Cover for the top of a film carriage that climbs beside a pallet being wrapped. Datum: the middle of the carriage's lift axis at its back plate; x across, y forward, z up from the top plate.

1. The top plate spans x = -200 to 190 and y = 0 to 300. The back plate rises 207 mm above it.
2. To be covered: three M12 screw heads, 12 mm high, at (-90, 200), (70, 200) and (-10, 270); and a photocell on a bracket 30 mm wide and 105 mm high at (100, 270).
3. The photocell looks forward at the load, 90 mm above the top plate. Its lead also comes in from the front.
4. Loose film and sleeves must not catch on these parts from above or from the sides.
5. The carriage moves at 80 mm/s. Quantity: 6 a year.

The photocell has to see forward and the back plate already closes the rear, so only the top and two sides need covering. That is a plain U of sheet, open at the front.

It is 3.04 mm S235, laser-cut and bent twice at a 4 mm inside radius. Inside it is 357 mm wide and 148 mm high, which clears the 105 mm bracket by 43 mm. It stops below the top of the back plate, so its rear edge can be welded to that plate along its whole length.

The sides stand 13 mm inside the edges of the top plate, leaving a ledge for the weld. Forward it reaches 290 mm, 20 mm past the photocell's bracket and 10 mm short of the plate's front edge.

The part in CadQuery (millimetres):

```python
"""Film hood. Here x runs forward from the back plate and y across it: they are the brief's y and x. z is up from the top plate, as there."""

import cadquery as cq

THIN = 3.04
SHEET = 4.76
GAUGE = 6.35
BEND_R = {THIN: 4, SHEET: 6, GAUGE: 8}  # inside radius for each thickness
FILM_D = 300
FILM_X = (-200, 190)
HOOD_Y = (FILM_X[0] + 15, FILM_X[1] - 15)  # middle of the sheet
HOOD_Z = 150
thickness = THIN
length = FILM_D - 10

width = HOOD_Y[1] - HOOD_Y[0]
middle = (0, (HOOD_Y[0] + HOOD_Y[1]) / 2, 0)

inside = (
    cq.Workplane("XY", origin=middle)
    .box(length, width - thickness, HOOD_Z - thickness / 2, centered=(False, True, False))
    .edges("|X and >Z")
    .fillet(BEND_R[thickness])
)

result = (
    cq.Workplane("XY", origin=middle)
    .box(length, width + thickness, HOOD_Z + thickness / 2, centered=(False, True, False))
    .edges("|X and >Z")
    .fillet(BEND_R[thickness] + thickness)
    .cut(inside)
)
```
